Design the landing skid for one side of a 75 kg spraying drone. Datum: the ground under the aircraft's centre; x outward, y fore and aft, z up.

- Two leg sockets, bore 30.3 mm. Their axes start at (185, ±251, 432) and descend 293 mm for every 50 mm outward and 65 mm away from the middle.
- The leg's end stops 11 mm down each axis; an M5 cross bolt passes 42 mm down, in the plane of the leg's lean.
- Crossbar tees grip 62 mm of each leg, centred at z 207, for a 30 mm outside diameter.
- Two rubber feet, 44 mm long and 56 mm across, bore 29.2 mm, at (254, ±216, 28), pushed on from an end.
- Worst landing: 1.1 kN upward on each foot.
- Rough ground, fertiliser and spray. 6,000 a year.

One tube can form both legs and the runner, with no joint near the ground to corrode or crack. It is 6061, 30 mm outside with a 2 mm wall, bent in the softer T4 temper, then aged to T6 and anodised.

The worst section is the knee of the leg, about 100 mm beyond the foot. There 1.1 kN gives 110 N m, and on a section modulus of 1,155 mm³ that is 95 MPa, well under the alloy's yield.

All eight bends share a 68 mm centreline radius, so one bending die makes the whole loop. About 50 mm stays straight at each foot. Between the feet the tube arches 58 mm, which lifts its underside from 13 to 71 mm over the ground, so the skid stands on its feet and not on a ridge or stone. A 5.5 mm hole through each end takes the cross bolt.

CAD program (build123d, mm):

```python
"""Skid."""

from build123d import *

CLEAR = {3: 3.4, 4: 4.5, 5: 5.5, 6: 6.6}
Z = Vector(0, 0, 1)
CUT = Mode.SUBTRACT
BOTH = (1, -1)
CORNER_LOW = 432
LEG_D, LEG_WALL, LEG_BEND, SKID_X, SKID_Z, LEG_SPLAY = 30, 2, 68, 254, 28, 0.171
LEG_TOP_Y, KNEE, SKID_PATH = 251, (316, 139), [(290, SKID_Z), (163, SKID_Z), (88, 86)]
LEG_STOP = 11
LEG_BOLT = 42


def rod(d, at, way, length, mode=Mode.ADD):
    with Locations(Plane(at, z_dir=way)):
        Cylinder(d / 2, length, align=(Align.CENTER, Align.CENTER, Align.MIN), mode=mode)


def hole(d, at, way, depth):
    rod(d, at, way, depth, CUT)


def leg_point(y, z, side=1):
    return Vector(side * (SKID_X - (z - SKID_Z) * LEG_SPLAY), y, z)


def leg_plane(side, end):
    """z down the leg from the start of its socket's axis, x toward the middle of the aircraft."""
    top = leg_point(end * LEG_TOP_Y, CORNER_LOW, side)
    down = (leg_point(end * KNEE[0], KNEE[1], side) - top).normalized()
    return Plane(top, x_dir=down * down.Z - Z, z_dir=down)


def skid_corners():
    half = [leg_plane(1, 1).from_local_coords((0, 0, LEG_STOP)), *(leg_point(*p) for p in (KNEE, *SKID_PATH))]
    return [*half, *(Vector(p.X, -p.Y, p.Z) for p in reversed(half))]


with BuildPart() as skid:
    with BuildLine() as path:
        FilletPolyline(*skid_corners(), radius=LEG_BEND)
    with BuildSketch(leg_plane(1, 1).offset(LEG_STOP)):
        Circle(LEG_D / 2)
        Circle(LEG_D / 2 - LEG_WALL, mode=CUT)
    sweep(path=path.wire())
    for end in BOTH:
        leg = leg_plane(1, end)
        hole(CLEAR[5], leg.from_local_coords((-20, 0, LEG_BOLT)), leg.x_dir, 40)

result = skid.part
```
